- Upright shaft that takes the gearbox's output down to a small robot's wheels and up to its brush drive.
- All heights are from the shaft's foot.
- Pressed on: a pinion (bore 1.96) from 0.6 to 5.9, fitted from below; a gear (bore 1.96) from 12.5 to 18.8, fitted from above; a pulley (bore 1.55) from 23.4 to 29.7, fitted last.
- Runs in moulded, greased bores of 2.1: from 6.1 to 12.2 and from 19.6 to 23.2.
- Torque enters at the gear: 5.5 mN m in use, about 33 mN m with the motor locked. Speed 353 rpm.
- Needed: 200,000 a year. Indoors, sometimes above damp floors.

The bores call for 2 mm over most of the length and 1.6 under the pulley. With the motor locked, the shear stress at 2 mm is 16 × 33 / (π × 2³), about 21 MPa. If it is the brush drive that jams, the thin end may take all of that torque: 16 × 33 / (π × 1.6³), about 41 MPa. Soft C10C steel is strong enough for both and forms easily.

The shaft is 30 long. Its top 6.6 is reduced to 1.6, which does two jobs. The shoulder at 23.4 gives the pulley a stop, and the gear fitted from above passes the pulley's seat without touching it, so the knurl there can't scrape the gear's bore wide and loosen its grip. Short tapers at both ends and at the step lead the bores on.

At this volume I cut it from wire and press the thin end in a cold header, which wastes no metal. The three press seats are then knurled, and nickel plating keeps rust off; the lengths between stay smooth to run in the plastic bores. The program draws the seats plain: the knurls stand 0.05 over the drawn diameter, at 2.05 and 1.65, so that they still pass through the bores of 2.1.

CAD program (build123d, mm):

```python
"""Main shaft, with its foot at z = 0. MAIN_SHAFT_Z (the foot) and PULLEY_GEAR_Z are heights above the ground that the robot stands on."""

from build123d import *

GAP = 0.2
SHAFT_D = 2
END_D = 1.6  # stepped shaft ends, so that no gear is pushed over another's knurl
MAIN_SHAFT_Z = 12
MAIN_SHAFT_L = 30
PULLEY_GEAR_Z = (35.4, 37.9)


def turned(profile, at=(0, 0), mode=Mode.ADD):
    """Revolves a profile of (r, z) about an upright axis; a third number rounds that corner."""
    with BuildPart() as solid:
        with BuildSketch(Plane.XZ) as section:
            Polygon(*[p[:2] for p in profile], align=None)
            for r, z, radius in [p for p in profile if len(p) == 3]:
                fillet(section.vertices().sort_by_distance((r, z, 0))[0], radius)
        revolve(axis=Axis.Z)
    add(solid.part.moved(Pos(*at)), mode=mode)


def shaft_profile(length, low=0, high=0):
    """A shaft with chamfered ends; low and high are the lengths of its stepped ends."""
    r, thin = SHAFT_D / 2, END_D / 2
    end = lambda step: [(thin - GAP, 0), (thin, GAP), (thin, step - GAP), (r, step)] if step else [(r - GAP, 0), (r, GAP)]
    return [(0, 0), *end(low), *[(x, length - z) for x, z in end(high)[::-1]], (0, length)]


MAIN_SHAFT_PROFILE = shaft_profile(MAIN_SHAFT_L, high=MAIN_SHAFT_Z + MAIN_SHAFT_L - PULLEY_GEAR_Z[0])

with BuildPart() as shaft:
    turned(MAIN_SHAFT_PROFILE)

result = shaft.part
```
